A walking trainer's frame ends at the top in a flat plate that ties two lift shafts together. This part covers the plate and its screws. Heights are from the plate's underside, depths from its front edge.

- The plate is 8 mm thick, 350 mm deep and 740 mm wide. Screw heads stand up to 10 mm above it.
- It has four M4 threads in its front and rear edges, 4 mm up and 298 mm each side of the middle.
- Separate flat plates close the cover's two ends, 744 mm apart. Each has a plug with a 72 mm rim, centred 37 mm up and 158 mm back, which the cover's outline must enclose.
- A safety mat is glued to the underside. Along the front edge and the ends its rim steps down to 3.5 mm below the underside, to pass under the cover; stay clear of it.
- It carries only its own weight and knocks, indoors, and is wiped daily.
- It must come off for service.
- 100 a year.

The cover is long and has one section throughout, so I make it from one sheet: 1.2 mm 5052-H32, laser cut and bent along four lines. The bends also stiffen the 744 mm length. Their inner radius is 6 mm, five times the thickness, which this temper takes without cracking.

The front and rear legs lie against the plate's edges and run 3 mm below its underside. That hides the edge and leaves 0.5 mm to the mat. Each leg has two 4.5 mm holes for the M4 screws, so four screws free the hood.

The roof lies 77 mm up. The plugs' rims reach 73 mm, so they stay inside the outline. Sloping faces join the roof to the legs. The ends are left as plain cut edges, to which the flat end plates are welded.

The part in CadQuery (millimetres):

```python
"""Head hood. x: backward, y: across from the middle, z: up. The plate's front edge is at x = 97, and its underside at z = 1220. HOOD_EDGE runs along the hood's outer face."""

import cadquery as cq

HEAD_LOW, HEAD_T, HEAD_Y, HEAD_X = 1220, 8, (97, 447), 372
HOOD_T = 1.2
HOOD_R = 6  # inner radius of the bends
HOOD_HEM = 1217
HOOD_CREASE = 1255
HOOD_TOP = 1297
HOOD_SCREW_X = 298
HOOD_FRONT, HOOD_REAR = HEAD_Y[0] - HOOD_T, HEAD_Y[1] + HOOD_T
HOOD_EDGE = [(HOOD_REAR, HOOD_HEM), (HOOD_REAR, HOOD_CREASE), (365, HOOD_TOP), (155, HOOD_TOP), (HOOD_FRONT, HOOD_CREASE), (HOOD_FRONT, HOOD_HEM)]
CLEAR = {3: 3.4, 4: 4.5, 5: 5.5, 6: 6.6, 8: 9, 10: 11}

outside = (
    cq.Workplane("XZ")
    .polyline(HOOD_EDGE).close()
    .extrude(HEAD_X, both=True)
    .edges("|Y").edges("not <Z").fillet(HOOD_R + HOOD_T)
)

# The hollow's outline starts one thickness lower, so that its offset ends at the hem
inside = (
    cq.Workplane("XZ")
    .polyline([(HOOD_REAR, HOOD_HEM - HOOD_T), *HOOD_EDGE[1:-1], (HOOD_FRONT, HOOD_HEM - HOOD_T)]).close()
    .offset2D(-HOOD_T, "intersection")
    .extrude(HEAD_X, both=True)
    .edges("|Y").edges("not <Z").fillet(HOOD_R)
)

# Screw holes through the front and rear legs
screws = (
    cq.Workplane("YZ")
    .pushPoints([(y, HEAD_LOW + HEAD_T / 2) for y in (-HOOD_SCREW_X, HOOD_SCREW_X)])
    .circle(CLEAR[4] / 2)
    .extrude(HOOD_REAR + 10)
)

result = (
    outside.cut(inside)
    .edges("|X").edges("<Z").fillet(4)
    .cut(screws)
)
```
